- Rear wall of a welded machine column, with the way in to its electrical compartment.
- The column is 320 wide. This wall covers the edges of its side walls, 12 and 6 thick, and stands between the base plate and the top plate, 454 apart.
- Datum: the wall's middle.
- Gear inside reaches 105 to either side, and from 130 below to 180 above the middle; it must come out rearward in one piece.
- A 2 mm sheet door closes on a 2 mm rubber seal against wood dust. It may be 280 x 440 at most.
- Load: up to 1.6 kN, up or down, when the machine's heads press.
- Hands reach in for service.
- Three a year, painted.

Gear sets the opening, and the seal sets what is left around it. The doorway is 236 x 390 mm with 15 mm corners, 13 mm wider than the gear on each side. It leaves 42 mm of wall at the sides and 32 mm at top and bottom, enough to weld the outer edge and seal the inner one.

The push runs through the two side strips: 1600 / (2 x 42 x 6) = 3 N/mm². So 6 mm S235 is ample for strength. The thickness also gives M5 threads more than one diameter, and the door needs no nuts.

Ten screws hold the door, 10 mm outside the opening and at most 140 mm apart, so that thin sheet presses the rubber evenly. The wall is one laser-cut plate. The outline's edges on its outer face are broken by 0.4 mm, so that paint holds and hands are not cut. Hands also reach in past the doorway's edges, which the laser leaves sharp. So these too are broken by 0.4 mm, all round and on both faces, before the wall is welded in.

The part in CadQuery (millimetres):

```python
"""Column back. The origin is the middle of its lower edge, 227 below the wall's middle; z points up, and the outer face looks to +y."""

import cadquery as cq

BEAM_BOX = (300, 300, 6)
BEAM_Z = 995
BEAM_TOP = BEAM_Z + BEAM_BOX[1] / 2
COLUMN_W = 320
SKIN_T = 6
COLUMN_BASE_T = 16
SADDLE_TOP = 663
SADDLE_PAD = (70, 520, 6)
WALL_LOW = SADDLE_TOP + SADDLE_PAD[2] + COLUMN_BASE_T
WALL_H = BEAM_TOP - SKIN_T - WALL_LOW
DOORWAY = (236, 390, 15)
DOOR_SCREWS = [(x, z) for x in (-128, 128) for z in (-205, -70, 70, 205)] + [(0, -205), (0, 205)]
EDGE_BREAK = 0.4  # ground on the cut edges that a hand meets, where a steel piece is too large to tumble

width, height, radius = DOORWAY
outer_face = cq.Workplane("XZ", origin=(0, SKIN_T / 2, WALL_H / 2))
doorway = outer_face.rect(width, height).extrude(SKIN_T).edges("|Y").fillet(radius)
tapped = outer_face.pushPoints(DOOR_SCREWS).circle(5 / 2).extrude(SKIN_T)
doorway_edges = cq.selectors.BoxSelector(
    (-width / 2 - 1, -SKIN_T, WALL_H / 2 - height / 2 - 1),
    (width / 2 + 1, SKIN_T, WALL_H / 2 + height / 2 + 1),
)

wall = (
    cq.Workplane("XY")
    .box(COLUMN_W, SKIN_T, WALL_H, centered=(True, True, False))
    .faces(">Y").edges().chamfer(EDGE_BREAK)
    .cut(doorway)
    .faces("|Y").edges(doorway_edges).chamfer(EDGE_BREAK)  # on both faces, before welding; hands reach in here
    .cut(tapped)
)

result = wall
```
